Needed: an upright fin that damps roll and yaw on a swimming robot with a jointed body. Two a year. Positions are (y ahead, z up) in mm from the first body joint's axis at keel level.

- Hull slot: 3 wide, open at z = 150, 13 deep, from y = 41 to 132.
- Plate on the hull: 3.04 thick, with a matching slot 3.2 wide. It runs from y = 33 to 140.
- Two M4 bolts cross the slot at (50,142) and (118,142) and can squeeze its sides together.
- The next body segment has its top at z = 150. It turns 45° each way about the datum axis, and the fin must never touch it.
- Carrying trough: nothing above z = 240.
- Must give way when bumped by hands or the pool wall.
- Fresh water and sunlight.

A fin that may hit people and walls should bend, so I cut it from 3 mm EPDM sheet, which also stands water and sunlight. A laser cuts the whole outline without a die.

The sheet is as thick as the slot is wide. The two bolts therefore clamp the rubber as well as pinning it. The tab runs from y = 43 to 130, 2 mm short of the slot at each end, and stops 0.2 mm above its floor. Outside the tab the foot rests on the plate.

Above the plate the fin rises 60 mm, to z = 213, and sweeps back to y = −121. That puts much of its area behind the joint without needing a fixing on the moving segment.

The lower edge climbs to z = 174 and falls to 165 at the tip. Over the segment it stays above z = 150, so the joint turns freely beneath it.

CAD program (build123d, mm):

```python
"""Dorsal fin."""

from build123d import *

HEIGHT = 150
BOLT_HOLE = 4.5
DORSAL_BOLTS = [(50, 142), (118, 142)]  # they cross the hull's slot and pin the fin
PLATE_T = 3.04
DORSAL_SLOT_Y, DORSAL_SLOT_DEEP = (41, 132), 13
FIN_T = 3  # the hull's slot is as wide, so the bolts clamp through the rubber
DORSAL_FOOT = HEIGHT + PLATE_T
DORSAL_TAB_Y = (DORSAL_SLOT_Y[0] + 2, DORSAL_SLOT_Y[1] - 2)
DORSAL_EDGE = [(138, DORSAL_FOOT), (118, 183), (88, 203), (30, 213), (-29, 207), (-81, 189), (-121, 165), (-86, 172), (-49, 174), (-6, 168), (35, DORSAL_FOOT)]


def leaf(points, closing, holes, hole_d):
    """Arcs through each three of the points, closed by straight lines through the rest."""
    with BuildSketch() as sketch:
        with BuildLine():
            for k in range(0, len(points) - 2, 2):
                ThreePointArc(*points[k:k + 3])
            Polyline(points[-1], *closing, points[0])
        make_face()
        with Locations(*holes):
            Circle(hole_d / 2, mode=Mode.SUBTRACT)
    return sketch.face()


def dorsal_outline():
    low = HEIGHT - DORSAL_SLOT_DEEP + 0.2
    tab = [(DORSAL_TAB_Y[0], DORSAL_FOOT), (DORSAL_TAB_Y[0], low), (DORSAL_TAB_Y[1], low), (DORSAL_TAB_Y[1], DORSAL_FOOT)]
    return leaf(DORSAL_EDGE, tab, DORSAL_BOLTS, BOLT_HOLE)


outline = dorsal_outline()

with BuildPart() as fin:
    extrude(Plane.YZ * outline, FIN_T / 2, both=True)

result = fin.part
```
